Please design the front end of a walking robot's hull. It ties walls and belly together and carries the two front hips and a bumper. We need 10 a year, for dry indoor use.

Datum: outer face y = 0, inward negative; centre plane x = 0; z = 0 lies 2 mm below the hull's top edge.

- Walls: inner faces at x = ±31. M2 hip screws come through them at y = −5.5 and −22.5, z = −10.5 and −48.5.
- Belly: inner face at z = −69.5, M2 screws at x = ±15.5, y = −8.5. From x = ±20.4 the inner face rises at 45° towards the walls, whose lower edges lie at z = −59.5.
- Top cover: rests at z = 0.5.
- Bumper: M2.5 screws at x = ±24, z = −15 and −48.5.
- Oval cable grommet, 28 × 9, for a 2 mm panel, at z = −31; sensor leads at z = −47.8.
- Belly switch inside: two M2 through-screws at x = ±4.75, z = −64.

The battery's end stop stands at y = −28, within x = ±15. Each hip brings a 1.4 N m tilting moment; the bumper can push with 32 N.

Walls, belly and bumper meet here at right angles, so one folded sheet does the work of a plate and several brackets. It is laser-cut and bent from 5052-H32, then anodised. At 2 mm it suits the grommet and is thick enough to tap M2 directly, so the hip and belly screws need no nuts in the closed hull.

Two side flanges reach 28 mm inward and cover both rows of hip screws. The hip moment gives 1.4 / 0.038 = 37 N over a pair of screws, or about 18 N each. Two tabs, 8 mm wide, lie on the belly. Notches free their bends, and the plate between them runs down to 0.5 mm above the belly's inner level, which leaves metal round the switch screws.

The bumper's M2.5 screws are too coarse to tap in this sheet, so there are four 4.2 mm holes for clinch nuts. The switch screws get 2.4 mm clearance holes, and the sensor leads a 6 mm hole. The clinch holes are centred only 3 mm from the side bends, and the four hip threads nearest the front only 1.5 mm. Bending would pull these eight out of round, so they are not laser-cut but drilled after bending.

The part in build123d (millimetres):

```python
"""Front plate."""

from build123d import *

PANEL = 1.5
PLATE = 2
CLEAR = {1.6: 1.8, 2: 2.4, 2.5: 2.9, 3: 3.4}  # clearance holes
CLINCH_D = 4.2  # shank of the M2.5 clinch nuts
HALF_W, HALF_L, DECK_LINE = 32.5, 184.5, 2  # over the walls, over the ends, top of walls and covers
INNER_W = HALF_W - PANEL
WALL_FOOT, KEEL = -59.5, -71  # lower edge of the walls, underside of the belly
FLOOR = KEEL + PANEL
OUTER_HIP = 170.5
WEB_SCREW_Y, WEB_SCREW_Z = 8.5, (-10.5, -48.5)
END_FLANGE = 28
FOOT_X, FOOT_W, TAB_L, TAB_SCREW = 15.5, 8, 12, 8.5  # tabs that the belly is screwed to
CABLE_HOLE = (28, 9)
BUMPER_SCREW_X, BUMPER_SCREW_Z, CHIN_EYE_Z = 24, (-15, -48.5), -47.8
BOOM_Z = -31
BELLY_SWITCH_Z = -64  # height of the belly switch's screws
LARGE_SWITCH = (19.8, 10.2, 6.4, 2.9, 9.5, 2.35, -8.6, 7.6, 16, 3.6, 6.4)
X = Vector(1, 0, 0)
Z = Vector(0, 0, 1)
SIDES = (-1, 1)


def both(points):
    """Points of the right half, and their mirror images in the order that closes an outline."""
    return [*points, *[(-p[0], *p[1:]) for p in reversed(points)]]


def outline(points):
    """A polygon in the open sketch; a third number rounds that corner."""
    shape = Polygon(*[p[:2] for p in points], align=None, mode=Mode.PRIVATE)
    face = shape.face()
    for x, y, radius in (p for p in points if len(p) == 3):
        face = face.fillet_2d(radius, [face.vertices().sort_by_distance((x, y, 0))[0]])
    add(face)


def oval(length, width, mode=Mode.ADD):
    return SlotOverall(length, width, mode=mode) if length > width else Circle(width / 2, mode=mode)


def drill(points, axis, d, depth):
    """Holes that reach depth each way from the points."""
    with Locations(*[Plane(p, z_dir=axis) for p in points]):
        Hole(d / 2, depth)


def edge_of(wall, at, toward):
    return wall.location * Location((*at, 0), (0, 0, toward - 90))


def beyond(wall, at, toward, angle, t):
    """The plane of the wall that follows a bend: x along the bend, y away from it."""
    pivot = 2 * t if angle > 0 else -t
    return Plane(edge_of(wall, at, toward) * Pos(0, 0, pivot) * Rot(angle, 0, 0) * Pos(0, 0, -pivot))


def fold(wall, at, toward, width, angle, t):
    """Adds a bend at the edge of a wall whose middle is at and which faces toward; a positive angle folds up. Gives the next wall's plane."""
    edge = Plane(edge_of(wall, at, toward))
    with BuildSketch(Plane(edge.origin + edge.z_dir * t / 2, edge.x_dir, edge.y_dir)) as section:
        Rectangle(width, t)
    pivot = edge.origin + edge.z_dir * (2 * t if angle > 0 else -t)
    revolve(section.sketch, Axis(pivot, edge.x_dir * (1 if angle > 0 else -1)), abs(angle))
    return beyond(wall, at, toward, angle, t)


def flange(wall, at, toward, width, angle, t, length, corner=1):
    """A bend and a plain rectangular flange."""
    plane = fold(wall, at, toward, width, angle, t)
    with BuildSketch(plane) as leaf:
        outline(both([(width / 2, 0), (width / 2, length, corner) if corner else (width / 2, length)]))
    extrude(leaf.sketch, amount=t)
    return plane


BELLY_SWITCH_SCREWS = both([(LARGE_SWITCH[4] / 2, BELLY_SWITCH_Z)])
BUMPER_SCREWS = both([(BUMPER_SCREW_X, z) for z in BUMPER_SCREW_Z])
FRAME = Plane.XZ
FRAME_W = INNER_W - 2 * PLATE
FRAME_FOOT = FLOOR + 2 * PLATE
FRAME_BOTTOM = [(FOOT_X - FOOT_W / 2 - PLATE, FLOOR + 0.5, 1), (FOOT_X - FOOT_W / 2 - PLATE, FRAME_FOOT + 1, 0.9), (FOOT_X - FOOT_W / 2, FRAME_FOOT + 1, 0.9),
                (FOOT_X - FOOT_W / 2, FRAME_FOOT), (FRAME_W - 3, FRAME_FOOT), (FRAME_W, FRAME_FOOT + 3)]


def frame_feet():
    for s in SIDES:
        flange(FRAME, (s * FOOT_X, FRAME_FOOT), -90, FOOT_W, 90, PLATE, TAB_L - 2 * PLATE)
    drill([(s * FOOT_X, -TAB_SCREW, FLOOR) for s in SIDES], Z, 2, PLATE)


def frame_threads(face, station):
    drill([(s * INNER_W, station - face + e * WEB_SCREW_Y, z) for s in SIDES for e in SIDES for z in WEB_SCREW_Z], X, 2, PLATE)


def end_plate(top, flange_top):
    """The sheet with its side flanges, tabs and threads."""
    with BuildSketch(FRAME) as face:
        outline(both([*FRAME_BOTTOM, (FRAME_W, top)]))
    extrude(face.sketch, amount=PLATE)
    for s in SIDES:
        flange(FRAME, (s * FRAME_W, (flange_top + WALL_FOOT + 1) / 2), 90 - 90 * s, flange_top - WALL_FOOT - 1, 90, PLATE, END_FLANGE - 2 * PLATE)
    frame_feet()
    frame_threads(HALF_L, OUTER_HIP)


with BuildPart() as plate:
    end_plate(DECK_LINE - PANEL, DECK_LINE - PANEL)
    with BuildSketch(FRAME):  # behind the bumper
        with Locations(*BUMPER_SCREWS):
            Circle(CLINCH_D / 2)
        with Locations(*BELLY_SWITCH_SCREWS):
            Circle(CLEAR[2] / 2)
        with Locations((0, BOOM_Z)):
            oval(*CABLE_HOLE)
        with Locations((0, CHIN_EYE_Z)):
            Circle(3)  # room for the chin sensor's leads
    extrude(amount=PLATE, mode=Mode.SUBTRACT)

result = plate.part
```
